Patients with little feeling in their legs lean on a metal bow behind and beside the thigh. A lining must keep that metal off them.

Datum: the middle of the bow's clamping slot, at the outer side of the thigh.

- Bow: flat from 58 mm ahead to 35 mm behind. At the rear follow a bend of 50 mm inner radius through 90°, 16 mm straight, and a bend of 80 mm radius. Its edges lie between 22 mm below and 92 mm above.
- A clamp nut 10 mm square stands out of the bow toward the leg, on the datum. It shifts 25 mm each way when the cuff is set, and the lining must let it pass.
- Two straps, 50 mm wide, close the cuff round the inner thigh at 11 and 81 mm above the datum.
- They are drawn tight by two plastic ladder straps, 22 mm wide, which are screwed to the bow's leg side 44 mm ahead of the datum, at the same heights. Ladder and metal screw head, 14 mm across, stand 2.7 mm out of the bow.
- 350 N presses at the rear when the patient rises.
- Worn over clothing; 120 a year.

A soft lining that follows the bow and reaches past its edges answers this best. It is 5 mm padded cloth, cut flat from the roll and glued into the bow, so no mould is needed.

- The blank is 481 mm long. The rear half follows the bow's flat, corner and straight, then goes on round an 80 mm arc; the front half mirrors it round the front of the thigh. The straps therefore press on padding too, not straight on the leg, except at the inner thigh, where the lining's ends stop 23 mm apart.
- It is 140 mm high and reaches past the metal by 4 mm below and 22 mm above. Its middle lies 44 mm above the datum, close to the middle of the two straps.
- A window of 66 x 24 mm lies round the datum; a separate cushion covers it. The nut sweeps 60 mm, which leaves 3 mm at each end and 7 mm above and below.
- The heads of the ladder screws press up to 2.5 mm into the lining's 5 mm. The window's cushion, 107 x 50 mm, backs the lower head, but with that alone the upper one would be a hard spot that these patients may not feel. A second cushion of the same cloth and size is therefore glued to the lining's leg side, its middle 81 mm above the datum. Pressed 0.2 mm in, it makes the lining 9.8 mm thick over the upper head. It reaches as far to the rear as to the front, so one lining serves both legs.
- The corners have a 3 mm radius.

CAD program (OpenSCAD, mm):

```openscad
// Thigh pad. The origin is the middle of its outer face, 44 mm above the datum; y points up and z toward the leg.

$fn = 192;
eps = 0.01;

CUFF_DEPTH = [0, 25, 50];
CUFF_STUD = [8.5, 142];
PAD_T = 5;
CUFF_CORNER = 50;
THIGH_CUFF_Y = 186;
THIGH_CUFF_H = 140;
THIGH_CUFF_FLAT = 70;
THIGH_ROWS = [THIGH_CUFF_Y - 33, THIGH_CUFF_Y + 37];  // heights of the ladder screws
GLUE_SINK = 0.2;  // the upper cushion is pressed that far into the lining

THIGH_BELLY = 80;
THIGH_SIDE = 16;

function normal(heading) = [-sin(heading), cos(heading)];
function reverse(list) = [for (i = [len(list) - 1 : -1 : 0]) list[i]];
function flip(points) = [for (p = points) [-p.x, p.y]];

// Points and headings along one bend of the outer face.
function bend(angle, radius, at, heading) =
    let (steps = ceil($fn * angle / 360), centre = at + radius * normal(heading))
    [for (k = [1 : steps])
        let (turned = heading + angle * k / steps)
        [centre - radius * normal(turned), turned]];

// Follows a path of flat lengths and [angle, inner radius] along the outer face.
function chain(path, thick, i = 0, at = [0, 0], heading = 0) =
    i == len(path) ? [] :
    let (
        item = path[i],
        part = is_list(item)
            ? bend(item[0], item[1] + thick, at, heading)
            : [[at + item * [cos(heading), sin(heading)], heading]],
        last = part[len(part) - 1]
    )
    concat(part, chain(path, thick, i + 1, last[0], last[1]));

module centred(width, height, radius) {
    offset(r = radius) square([width - 2 * radius, height - 2 * radius], center = true);
}

// A strip that is bent alike to both sides of its middle.
module band(path, thick, height, corner = 3) {
    stations = chain(path, thick);
    outer = [for (s = stations) s[0]];
    inner = [for (s = stations) s[0] + thick * normal(s[1])];
    tip = stations[len(stations) - 1];

    difference() {
        rotate([90, 0, 0])
            linear_extrude(height, center = true)
                polygon(concat(outer, reverse(inner), flip(inner), reverse(flip(outer))));

        // rounded corners of both ends
        for (side = [0, 1], edge = [0, 1])
            mirror([side, 0, 0]) mirror([0, edge, 0])
                translate([tip[0].x, 0, tip[0].y]) rotate([0, -tip[1], 0])
                    translate([-corner, height / 2 - corner, -eps])
                        linear_extrude(thick + 2 * eps)
                            difference() {
                                square(corner + eps);
                                circle(corner);
                            }
    }
}

module thigh_pad() {
    difference() {
        band([THIGH_CUFF_FLAT / 2, [90, CUFF_CORNER - PAD_T], THIGH_SIDE, [82, THIGH_BELLY - PAD_T], 4],
             PAD_T, THIGH_CUFF_H);
        translate([0, CUFF_STUD[1] - THIGH_CUFF_Y, -eps])
            linear_extrude(PAD_T + 2 * eps)
                centred(CUFF_DEPTH[2] + 16, 24, 3);
    }
}

// Backs the head of the upper ladder screw, on either leg.
module thigh_cushion() {
    band([THIGH_CUFF_FLAT / 2, [20, CUFF_CORNER - 2 * PAD_T], 3.5], PAD_T, 50);
}

union() {
    thigh_pad();
    translate([0, THIGH_ROWS[1] - THIGH_CUFF_Y, PAD_T - GLUE_SINK]) thigh_cushion();
}
```
